Two side brushes of a sweeping robot must turn opposite ways from one shaft. This part reverses the motion for one of them and drives its belt.

Datum: its own upright axis; heights from the floor.

1. Mate: an acetal gear, 24 teeth, module 0.5, 20°, no shift, 12 mm away, from z = 46.9 to 49.4. Both turn at 267 rpm.
2. Belt: round, 1.4 mm, centred at z = 51.2. It must run on a 9.4 mm pitch diameter and pulls with up to 5 N.
3. It turns on a fixed steel pin of 2 mm, with a 3.8 mm head whose underside is at z = 53.2.
4. The pin stands in a boss 4.6 mm across that rises from a flat at z = 46.6 to z = 49.
5. 200,000 a year.

Equal speed at 12 mm fixes 24 teeth. They run from z = 46.9 to 49.4, the mate's full face, and clear the flat below by 0.3 mm. Nylon (PA6) is chosen to run against the acetal mate.

The belt's pull would tip a gear whose bearing lay beside it. So the groove sits over the bore, which runs from 49.1 to 53.0 with the belt near its middle. The gear teeth hang down round the boss in a 7 mm hollow. The bore is 2.1 mm: a wider one would let the belt tilt the gear.

The groove is 1.3 mm deep with sloping sides, so the belt seats itself. The teeth carry at most 5 x 4.7 / 6 = 3.9 N, about 9 MPa at the root.

It is moulded in one piece. Two slides form the groove, and the gate is on top, outside the pin's head.

CAD program (CadQuery, mm):

```python
"""Idler gear."""

import math
import cadquery as cq

DRAFT = 1
PIN_PLAY = 0.1
MODULE = 0.5
PRESSURE = 20
BACKLASH = 0.05
PULLEY_Z = 24
PIN_D = 2
BOX_TOP = 46.6
BEARING_TOP = BOX_TOP + 2.4
BELT_D = 1.4
BELT_Z = 51.2
SMALL_PITCH_D = 9.4
PULLEY_W = 3.6
GROOVE_DEPTH = 1.3
PULLEY_BOTTOM, PULLEY_TOP = BELT_Z - PULLEY_W / 2, BELT_Z + PULLEY_W / 2


def polar(r, angle):
    return r * math.cos(math.radians(angle)), r * math.sin(math.radians(angle))


def flank(module, count):
    """(radius, half tooth angle) of an involute flank at its root, start, middle and tip."""
    angle = math.radians(PRESSURE)
    pitch = module * count / 2
    base, root, tip = pitch * math.cos(angle), pitch - module * 1.25, pitch + module
    thickness = module * math.pi / 2 - BACKLASH
    start = max(base, root)
    radii = (root, start, (start + tip) / 2, tip)
    rolls = [math.acos(min(base / r, 1)) for r in radii]
    return [(r, math.degrees(thickness / (2 * pitch) + math.tan(angle) - angle - math.tan(a) + a)) for r, a in zip(radii, rolls)]


def spur(count, bottom):
    """The outline of a spur gear, with a tooth on +x."""
    side, step = flank(MODULE, count), 360 / count
    outline = cq.Workplane("XY", origin=(0, 0, bottom))
    for k in range(count):
        up, down = ([polar(r, k * step + way * a) for r, a in side] for way in (-1, 1))
        outline = outline.lineTo(*up[0]) if k else outline.moveTo(*up[0])
        outline = (
            outline.lineTo(*up[1])
            .threePointArc(up[2], up[3])
            .lineTo(*down[3])
            .threePointArc(down[2], down[1])
            .lineTo(*down[0])
        )
    return outline.close()


def pulley_rim(pitch_d, inner_r):
    """The section of a rim with one groove for the round belt."""
    seat = (pitch_d - BELT_D) / 2
    rim = seat + GROOVE_DEPTH
    return [(inner_r, PULLEY_BOTTOM), (rim, PULLEY_BOTTOM), (rim, BELT_Z - 0.95), (seat, BELT_Z - 0.5), (seat, BELT_Z + 0.5), (rim, BELT_Z + 0.95), (rim, PULLEY_TOP), (inner_r, PULLEY_TOP)]


def pulley_gear():
    """A gear under a small pulley, hollowed for the boss that holds the pin."""
    bottom = BOX_TOP + 0.3
    gear = spur(PULLEY_Z, bottom).extrude(PULLEY_BOTTOM - bottom)
    pulley = cq.Workplane("XZ").polyline(pulley_rim(SMALL_PITCH_D, 0)).close().revolve(360, (0, 0, 0), (0, 1, 0))
    hollow = cq.Workplane("XY", origin=(0, 0, bottom)).circle(7 / 2).extrude(BEARING_TOP + 0.1 - bottom, taper=DRAFT)
    return gear.union(pulley).cut(hollow)


# A cored hole with a lead-in at its mouth.
bore_d, lead = PIN_D + PIN_PLAY, 0.2
result = pulley_gear().faces(">Z").workplane(origin=(0, 0, PULLEY_TOP)).cskHole(bore_d, bore_d + 2 * lead, 90)
```
